On a short circuit, a magnet's plunger must first release a latch and then knock a contact open. The striker carries its blow. Depths are from the underside of the plunger's web, at rest; the plunger then moves down 4 mm.

- Web: 1.2 mm thick, with a 1.26 mm hole. Above it is a recess 2.8 mm wide and 1.3 mm deep. The striker must be fixed here.
- Core: the striker passes through its 2 mm bore. At rest the striker hangs on the core's lower end, at 17 mm, and so stops the plunger's return.
- Latch: its end comes up to 18.5 mm depth, beginning 0.9 mm to one side of the axis.
- Contact arm: 1.5 mm thick, on the axis, at 20.5 mm depth. It is live, and must stay insulated from the core and plunger.
- 1,500,000 a year.

A metal rod would join the live arm to the magnet's iron, so the striker is plastic: PBT-GF30, moulded with the parting line along its axis. It is also light, which helps the plunger start quickly.

The shaft is 1.8 mm thick, with 0.1 mm all round in the core. Alone it could not work the latch, since its 0.9 mm radius only just reaches the latch's side. So it ends in a head 4 mm across and 0.9 mm thick. This overlaps the latch by 1.1 mm and covers the arm's full thickness.

The head's upper face is 17 mm below the web, where it hangs on the core. Its lower face, at 17.9 mm, meets the latch after 0.6 mm and the arm after 2.6 mm. The last 1.4 mm of stroke drives the arm open.

At the top a 1.2 mm stud goes through the web and is hot staked to a 2.2 mm head inside the recess. It is moulded straight and about 3.3 mm long: 1.2 mm for the web, and 2.1 mm to form the 0.6 mm thick head and fill the hole.

The part in OpenSCAD (millimetres):

```openscad
// Striker, drawn as staked. The mould needs a straight stud instead, about 3.3 mm long.

$fn = 96;

YOKE_T = 1.2;
CORE_L = 6;
STROKE = 4;
WELL_DEPTH = 5.5;
WEB_TOP = 6.7;
STRIKER_D = 1.8;
STUD_D = 1.2;
HAMMER_D = 4;
HAMMER_T = 0.9;
CLINCH_T = 0.3;
STAKE_D = 2.2;
STAKE_T = 0.6;
STRIKER_L = WELL_DEPTH + STROKE + CORE_L + YOKE_T + CLINCH_T;  // sets the air gap

// Half a striker, with its stud's corners measured from the plunger's web.
// The hammer spans both latch and contact arm.
function striker_section(tail) =
    let (face = -STRIKER_L - HAMMER_T)
    [
        [0, face],
        [HAMMER_D / 2, face],
        [HAMMER_D / 2, -STRIKER_L],
        [STRIKER_D / 2, -STRIKER_L],
        [STRIKER_D / 2, 0],
        [STUD_D / 2, 0],
        for (p = tail) [p[0], WEB_TOP - WELL_DEPTH + p[1]]
    ];

profile = striker_section([
    [STUD_D / 2, 0],
    [STAKE_D / 2, 0],
    [STAKE_D / 2, STAKE_T],
    [0, STAKE_T]
]);

rotate_extrude()
    polygon(profile);
```
